Between the low-voltage box and the breaker room there is an upright partition that stops 6 mm short of each side wall, because bolt dimples stand in the way. Please close those two slots so that arc gas and fingers can't pass. That makes 1000 pieces a year.

Datum: panel middle and floor, right-hand side. The partition's edge is at x 391.7 and the wall's inside face at x 397.7. The slot to close runs from z 1614.3, the top of a strip that lies on the floor sheet, to the roof at z 1900. You can mount on the partition's rear face. The floor sheet has a rear flange lying flat on that same face. It reaches out to x 387.2 and up to z 1649.7. The same piece should serve both sides.

A flat strip is enough: 25.8 wide, 285.3 high, laser-cut from 2.28 mm galvanised sheet. It laps the partition by 20 mm, which gives room for spot welds, and ends 0.2 mm short of the wall.

The floor's flange lies in the strip's plane, so the lower inner corner is notched to x 387.4 and z 1649.9, again 0.2 mm clear. A tongue about 10 mm wide runs on down beside the flange and keeps the slot covered to the floor. Without the notch the strip would have to stop above the flange and leave the lowest part of the slot open.

It has no bends, so turning it over makes the left-hand piece.

The part in OpenSCAD (millimetres):

```openscad
// LV back filler.

$fn = 96;

SHEET = 2.28;
HALF = 400;
ROOF_Z = 1900;
FLANGE = 40;
DIMPLE_H = 6;
WALL_IN = HALF - SHEET;
SPAN = WALL_IN - DIMPLE_H;  // half width of all that is bolted between the walls
SEAM_GAP = 0.2;  // between sheets that close a corner
FILLER_X = [SPAN - 20, WALL_IN - SEAM_GAP];
LV_FLOOR_Z = 1612;

function both(half, middle = 0) = [middle - half, middle + half];

module block(xs, ys, zs) {
    translate([xs[0], ys[0], zs[0]])
        cube([xs[1] - xs[0], ys[1] - ys[0], zs[1] - zs[0]]);
}

difference() {
    block(FILLER_X, both(SHEET / 2), [LV_FLOOR_Z + SHEET + SEAM_GAP, ROOF_Z - SEAM_GAP]);
    block([0, SPAN - 2 * SHEET + SEAM_GAP], both(SHEET), [LV_FLOOR_Z, LV_FLOOR_Z - SHEET + FLANGE + SEAM_GAP]);
}
```
